On a stirring rotor, a thin flexible blade has two tabs that sit in side slots of a 25.4 mm plastic hub, and something has to stop them springing out. Measured down from the hub's top, the tabs' fingers lie inside the hub's outline from 1 to 10.6 mm; below this the 1.6 mm blade stands out on both sides, to 26 mm from the axis. A 1.2 mm radius fills the corner between its top edge and each finger. The part goes on from above, over an 8 mm shaft, and is pulled off by hand for washing, at no more than about 40 N. It turns at up to 150 rpm in culture medium, sees steam at 121 °C, and must pass a 108.5 mm neck with the rotor.

A closed ring round the hub traps the fingers and needs no fastener. I turn it from PTFE rod, which is safe in the medium and slides off again when wet. The bore is 25.2 mm, 0.2 mm tight on the hub; I estimate 13 to 38 N to move it, to be confirmed after steaming.

It is 19 mm high. Two notches 1.8 mm wide and 9 mm high, slit with a saw across the lower edge, drop over the blade where it stands out. They clear its top edge by 0.6 mm, and the radius beside each finger by about 0.2 mm, when the sleeve is flush with the hub, and leave 10 mm of unbroken ring above to hold the fingers. The outside is 32 mm, a wall of 3.4 mm, enough to grip with the fingers. Both ends are chamfered 0.5 mm, which starts the bore over the hub.

The part in build123d (millimetres):

```python
"""Sleeve. z = 0 is its notched lower edge, 19 mm below the hub's top; z points up."""

from build123d import *

HOLDER_D = 25.4
EDGE = 0.5
SLOT_W = 1.8
SLEEVE_D, SLEEVE_H, NOTCH_H = 32, 19, 9
SLEEVE_TIGHT = 0.2

with BuildPart() as sleeve:
    with BuildSketch():
        Circle(SLEEVE_D / 2)
        Circle((HOLDER_D - SLEEVE_TIGHT) / 2, mode=Mode.SUBTRACT)
    extrude(amount=SLEEVE_H)
    chamfer(sleeve.edges().filter_by(GeomType.CIRCLE), EDGE)
    Box(SLOT_W, 2 * SLEEVE_D, 2 * NOTCH_H, mode=Mode.SUBTRACT)

result = sleeve.part
```
